The body is the magnet of a spring-applied brake and part of the motor's outer wall, at IP65; 3,000 are made a year, and it must pull a steel plate with a 34 mm bore against 850 N. From its pole face (z = 0) it takes a coil 51 to 69 mm in diameter and 22 long with 1.5 to 2.5 mm of resin round it, six 8 mm springs that are 29.5 long when free and 22 when the brake is released, every 60° from 0° on an 86 mm circle, and on the same circle at 30°, 150° and 270° three 8.53 mm sleeves with M5 screws from behind. A 16 mm shaft passes through, a ring of 102 mm bore seals on it between z = 6 and 11, leads leave forward at 90° and others cross at 105°, and behind it a housing needs a 60 mm recess, M5 threads at 15°, 165° and 285° and a 4 mm dowel at 330° on a 76 mm circle.

Flux and weather meet in one piece, so it is ductile iron, sand-cast with its coil groove and turned all over.

The groove runs from 23 to 37 mm radius at its mouth and is 27 deep: the coil, 2.5 mm of resin behind it and 1.5 mm in front, and 1 mm left empty at the pole face. Beside the coil the 2° draft thins the resin to 1.6 mm at the rear end. The inner pole, down to the 21 mm bore, has 1,316 mm². The plate's bore leaves 754 mm² of it facing the plate, and 850 N takes about 1.5 T there. The 11 mm of iron behind the groove gives about 1,600 mm² at that radius, so the flux isn't throttled. With a 3 mm recess at the rear the body is 41 long.

Spring pockets are 8.5 mm wide and 22 deep. Sleeve seats are 6 mm deep with flat floors, since they set the air gap. The outside is 101.8 mm, with an O-ring groove from z = 7. A notch at the top lets the coil's leads out, and a 6 mm hole passes the others.

CAD program (FreeCAD, mm):

```python
"""Brake magnet body."""

import math
import FreeCAD as App
import Part
from FreeCAD import Vector

LEAD_IN = 0.5
BREAK = 0.3
M5_CLEAR = 5.5
M5_SINK_D = 9.5
M5_SINK = 5.5
GLAND_W = 2.7
GLAND_DEPTH = 1.55
BRAKE_PCD = 86
BRAKE_SCREWS = (30, 150, 270)
SLEEVE_D = 8.5
SLEEVE_SUNK = 6
REAM_STOCK, REAM_RUN = 0.2, 0.5  # a blind reamed hole is drilled so much smaller and deeper
SPRINGS = 6
POCKET_D = 8.5
POCKET_DEPTH = 22
BODY_D, BODY_L, BODY_BORE, BODY_GLAND, BODY_SLIP = 102, 41, 21, 7, 0.2
BODY_RECESS = BODY_L - 3
GROOVE_IN = 23
GROOVE_OUT = 37
GROOVE_DEPTH = 27
LEAD_HOLE, LEAD_HOLE_ANGLE, LEAD_NOTCH_W, LEAD_NOTCH_DEPTH, LEAD_NOTCH_FROM = 6, 105, 10, 5, 34
CAN_PILOT_D = 60
CAN_SCREWS, CAN_SCREW_PCD, CAN_THREAD = (15, 165, 285), 76, 10  # uneven, so that it fits one way
DOWEL_ANGLE = 330
DOWEL_D = 4
DOWEL_SUNK = 4.5
DOWEL_PRESS = 0.02


def polar(radius, angle):
    return radius * math.cos(math.radians(angle)), radius * math.sin(math.radians(angle))


def slope(length, angle):
    return length * math.tan(math.radians(angle))


def circle_of(diameter, angles):
    return [polar(diameter / 2, a) for a in angles]


def turned(*points):
    """Round piece from its half section (r, z)."""
    corners = [Vector(r, 0, z) for r, z in points]
    half = Part.Face(Part.makePolygon(corners + corners[:1]))
    return half.revolve(Vector(0, 0, 0), Vector(0, 0, 1), 360)


def reamed_hole(d, depth):
    """Blind, down from z = 0, with a lead-in and room under the reamer."""
    r, drilled = d / 2, (d - REAM_STOCK) / 2
    return turned((0, 0), (r + BREAK, 0), (r, -BREAK), (r, -depth), (drilled, -depth), (drilled, -depth - REAM_RUN), (0, -depth - REAM_RUN))


DOWEL_PLACE = polar(CAN_SCREW_PCD / 2, DOWEL_ANGLE)


def coil_groove():
    lean = slope(GROOVE_DEPTH, 2)
    groove = turned((GROOVE_IN, 0), (GROOVE_OUT, 0), (GROOVE_OUT - lean, GROOVE_DEPTH), (GROOVE_IN + lean, GROOVE_DEPTH))
    corners = [e for e in groove.Edges if isinstance(e.Curve, Part.Circle) and abs(e.CenterOfMass.z - GROOVE_DEPTH) < 1e-4]
    return groove.makeFillet(3, corners)


r, floor = (BODY_D - BODY_SLIP) / 2, BODY_D / 2 - GLAND_DEPTH
pilot, bore = CAN_PILOT_D / 2, BODY_BORE / 2
body = turned((bore, 0), (r - LEAD_IN, 0), (r, LEAD_IN), (r, BODY_GLAND), (floor, BODY_GLAND), (floor, BODY_GLAND + GLAND_W), (r, BODY_GLAND + GLAND_W), (r, BODY_L - LEAD_IN), (r - LEAD_IN, BODY_L),
              (pilot + LEAD_IN, BODY_L), (pilot, BODY_L - LEAD_IN), (pilot, BODY_RECESS), (bore, BODY_RECESS))
body = body.cut(coil_groove())
for x, y in circle_of(BRAKE_PCD, [i * 360 / SPRINGS for i in range(SPRINGS)]):
    body = body.cut(Part.makeCylinder(POCKET_D / 2, POCKET_DEPTH, Vector(x, y, 0)))
for x, y in circle_of(BRAKE_PCD, BRAKE_SCREWS):
    body = body.cut(Part.makeCylinder(M5_CLEAR / 2, BODY_L, Vector(x, y, 0)))
    body = body.cut(Part.makeCylinder(M5_SINK_D / 2, M5_SINK, Vector(x, y, BODY_L - M5_SINK)))
    body = body.cut(Part.makeCylinder(SLEEVE_D / 2, SLEEVE_SUNK, Vector(x, y, 0)))
    body = body.cut(Part.makeCone(SLEEVE_D / 2 + BREAK, SLEEVE_D / 2, BREAK, Vector(x, y, 0)))
for x, y in circle_of(CAN_SCREW_PCD, CAN_SCREWS):
    body = body.cut(Part.makeCylinder(5 / 2, CAN_THREAD, Vector(x, y, BODY_L - CAN_THREAD)))  # M5
body = body.cut(reamed_hole(DOWEL_D - DOWEL_PRESS, DOWEL_SUNK).translated(Vector(*DOWEL_PLACE, BODY_L)))
# the coil's leads leave by the notch, the thermistors' pass through the hole
body = body.cut(Part.makeCylinder(LEAD_HOLE / 2, BODY_L, Vector(*polar(BRAKE_PCD / 2, LEAD_HOLE_ANGLE), 0)))
body = body.cut(Part.makeBox(LEAD_NOTCH_W, BODY_D / 2, LEAD_NOTCH_DEPTH, Vector(-LEAD_NOTCH_W / 2, LEAD_NOTCH_FROM, 0)))

result = body.removeSplitter()
Part.show(result)
```
